- Gives the removable front plate of a drone's body something to screw to. One lies on the floor, one hangs under the deck.
- Datum: the plate's back face at mid-width, on the floor or deck surface.
- Plate: 2 mm thick, with holes for M3 at ±14 mm across, 5 mm from the surface. Its screws reach 6 mm behind it. It carries about 80 g of cameras and comes off for service.
- Floor and deck have M3 clearance holes at ±28 mm, 4 mm behind the plate. Those screws reach 5 to 6 mm.
- Free room: 13 mm behind the plate, where a cable grommet begins, and ±47 mm across, between the corner fittings.
- Vibration and repeated opening. 200 a year.

With only 80 g of cameras on the plate, strength hardly matters; threads that survive repeated opening do. Aluminium 6061 gives these, where a thin laminate edge could not.

A flat bar of 8 × 10 mm puts both rows of holes on its centrelines: 4 mm behind the plate and 5 mm from the surface. It leaves 5 mm to the grommet. At 72 mm long it ends 8 mm beyond the outer holes' centres and stays clear of the corner fittings.

All four M3 threads go right through, so the bar has no top, bottom, front or back to mix up, and the same one serves floor and deck. The two directions are 14 mm apart along the bar and never meet. It needs only sawing, drilling and tapping in a jig.

The part in CadQuery (millimetres):

```python
"""Nose bar."""

import cadquery as cq

NOSE_BAR, NOSE_BAR_BOLT, NOSE_BOLT = (8, 72, 10), 28, 14
SIDES = (1, -1)


def make_nose_bar():
    """One lies on the floor and one under the deck, behind the nose plate.

    The origin is the bar's middle: the plate's back face is at x = 4, the floor at z = -5 or the deck at z = 5.
    """
    return (
        cq.Workplane("XY")
        .box(*NOSE_BAR)
        .faces(">Z")
        .workplane(origin=(0, 0, 0))
        .pushPoints([(0, side * NOSE_BAR_BOLT) for side in SIDES])
        .hole(3)
        .faces(">X")
        .workplane(origin=(0, 0, 0))
        .pushPoints([(side * NOSE_BOLT, 0) for side in SIDES])
        .hole(3)
    )


result = make_nose_bar()
```
